An optical encoder sits on a motor's rear bracket, at up to about 90 °C. This part holds its lamp and sensor board in line. z = 0 is the bracket; +y is up.

- Bracket: register 17 mm across, 1.5 mm high; M2.5 threads at (±23.2, 0). The part must shift 0.4 mm each way for centring, then be screwed tight.
- Code disc: 33.2 mm across, turning between z = 7.5 and 8.5.
- Sensor board: 47 mm across, underside at z = 9.9. It has 1.5 mm locating holes at radius 18.3, at 210 and 330 degrees, and is held by three 2.2 mm tapping screws at radius 20.3, at 30, 150 and 270 degrees, 5.8 mm deep.
- Lamp: can 4.7 mm, rim 5.4 × 0.4 mm, 4.6 mm high above the rim, at (0, 14.5), shining rearward. Its leads reach the board at radius 21.2.
- A feeler must reach the gap between disc and board.
- 50,000 a year.

Lamp and sensor must keep their places when warm, so I mould the part in PPS-GF40, which stays stiff at 90 °C and shrinks little.

It is a cup, 38.4 mm across and 9.9 mm high, with a 1.8 mm wall. The disc turns inside with about 0.75 mm all round, so it still clears with the housing shifted by 0.4 mm. The bore over the register is 17.8 mm and the ears' screw holes are 3.3 mm; both give the 0.4 mm each way.

Three posts take the tapping screws in drafted holes, 1.85 mm across at half height. Two 1.3 mm dowels on the rim place the board, and with it the sensor.

The lamp goes in from below into a stepped pocket, whose step stops its rim at z = 1.7. The lens then ends 1.2 mm under the disc. A groove in the underside leads its wires out past the wall. A window 5 mm wide and 2.4 mm high in the rim admits the feeler.

CAD program (CadQuery, mm):

```python
"""Encoder housing."""

import math
import cadquery as cq

LEAD_IN = 0.4
CORE_DRAFT = 3
MOULD_DRAFT = 1
REGISTER_D = 17
TRIM = 0.4  # the encoder's housing shifts this far each way on the register, until the sensor reads all tracks evenly
HOUSING_D, HOUSING_WALL, HOUSING_FLOOR, HOUSING_H = 38.4, 1.8, 2, 9.9
HOUSING_CIRCLE, HOUSING_EAR_W, HOUSING_HOLE = 46.4, 6.6, 2.5 + 2 * TRIM
WINDOW_W, WINDOW_H, WINDOW_ANGLE = 5, 2.4, 120  # a feeler goes through it between disc and sensor
POST_CIRCLE, POST_D, POST_HOLE, POST_FIRST = 40.6, 5, 1.85, 30
DOWEL_CIRCLE = 36.6
DOWEL_D = 1.3
DOWEL_H = 1.4
TRACK_R = 14.5
LAMP_D = 4.7
LAMP_RIM_D = 5.4
LAMP_RIM_T = 0.4
LAMP_AT = 1.3
LAMP_BOSS_D, LAMP_BOSS_H, LAMP_GROOVE_W, LAMP_GROOVE = 7, 5.5, 4, 1.2
LAMP_LEGS_R = 21.2


def tan(degrees):
    return math.tan(math.radians(degrees))


def polar(radius, degrees):
    return radius * math.cos(math.radians(degrees)), radius * math.sin(math.radians(degrees))


HOUSING_SCREWS = [(HOUSING_CIRCLE / 2, 0), (-HOUSING_CIRCLE / 2, 0)]
POSTS = [polar(POST_CIRCLE / 2, POST_FIRST + 120 * k) for k in range(3)]
DOWELS = [polar(DOWEL_CIRCLE / 2, a) for a in (210, 330)]


def turned(points):
    """A body of revolution about z through (r, z)."""
    return cq.Workplane("XZ").polyline(points).close().revolve(360, (0, 0, 0), (0, 1, 0))


def lamp_pocket():
    """The lamp's stepped seat, with a groove for its leads."""
    rim, can, seat = LAMP_RIM_D / 2 + 0.1, LAMP_D / 2 + 0.08, LAMP_AT + LAMP_RIM_T
    groove = cq.Workplane().box(LAMP_GROOVE_W, LAMP_LEGS_R - TRACK_R, LAMP_GROOVE, centered=(True, False, False))
    return (
        turned([(0, 0), (rim + 0.05, 0), (rim, seat), (can + 0.04, seat), (can, LAMP_BOSS_H), (0, LAMP_BOSS_H)])
        .union(groove)
        .translate((0, TRACK_R, 0))
    )


r, lean, pilot = HOUSING_D / 2, tan(MOULD_DRAFT), REGISTER_D / 2 + TRIM
inside, rise = r - HOUSING_WALL, HOUSING_H - HOUSING_FLOOR

# the third smallest circle is the inside corner between floor and wall
shell = (
    turned([(pilot + LEAD_IN, 0), (r, 0), (r - HOUSING_H * lean, HOUSING_H), (inside, HOUSING_H), (inside - rise * lean, HOUSING_FLOOR), (pilot, HOUSING_FLOOR), (pilot, LEAD_IN)])
    .edges("%CIRCLE")
    .edges(cq.selectors.RadiusNthSelector(2))
    .fillet(0.5)
)

ears = (
    cq.Workplane()
    .slot2D(HOUSING_CIRCLE + HOUSING_EAR_W, HOUSING_EAR_W)
    .extrude(HOUSING_FLOOR, taper=MOULD_DRAFT)
    .cut(cq.Workplane().circle(inside).extrude(HOUSING_H))
)

window_top = WINDOW_W / 2 + WINDOW_H * tan(CORE_DRAFT)
window = (
    cq.Workplane("YZ", origin=(r - 2 * HOUSING_WALL, 0, HOUSING_H - WINDOW_H))
    .polyline([(-WINDOW_W / 2, 0), (WINDOW_W / 2, 0), (window_top, WINDOW_H), (-window_top, WINDOW_H)])
    .close()
    .extrude(4 * HOUSING_WALL)
    .rotate((0, 0, 0), (0, 0, 1), WINDOW_ANGLE)
)

post = cq.Solid.makeCone(POST_D / 2, POST_D / 2 - HOUSING_H * lean, HOUSING_H)
post_hole = cq.Solid.makeCone(POST_HOLE / 2 - HOUSING_H * lean / 2, POST_HOLE / 2 + HOUSING_H * lean / 2, HOUSING_H)
posts = cq.Workplane().pushPoints(POSTS).eachpoint(lambda loc: post.moved(loc))
post_holes = cq.Workplane().pushPoints(POSTS).eachpoint(lambda loc: post_hole.moved(loc))

dowels = (
    cq.Workplane("XY", origin=(0, 0, HOUSING_H))
    .pushPoints(DOWELS)
    .circle(DOWEL_D / 2)
    .extrude(DOWEL_H)
    .faces(">Z")
    .edges()
    .chamfer(0.3)
)

lamp_boss = cq.Workplane(
    obj=cq.Solid.makeCone(LAMP_BOSS_D / 2, LAMP_BOSS_D / 2 - LAMP_BOSS_H * lean, LAMP_BOSS_H, pnt=cq.Vector(0, TRACK_R, 0))
)

screw_holes = cq.Workplane().pushPoints(HOUSING_SCREWS).circle(HOUSING_HOLE / 2).extrude(HOUSING_H)

result = (
    shell.union(ears)
    .cut(window)
    .union(posts)
    .cut(post_holes)
    .union(dowels)
    .union(lamp_boss)
    .cut(lamp_pocket())
    .cut(screw_holes)
)
```
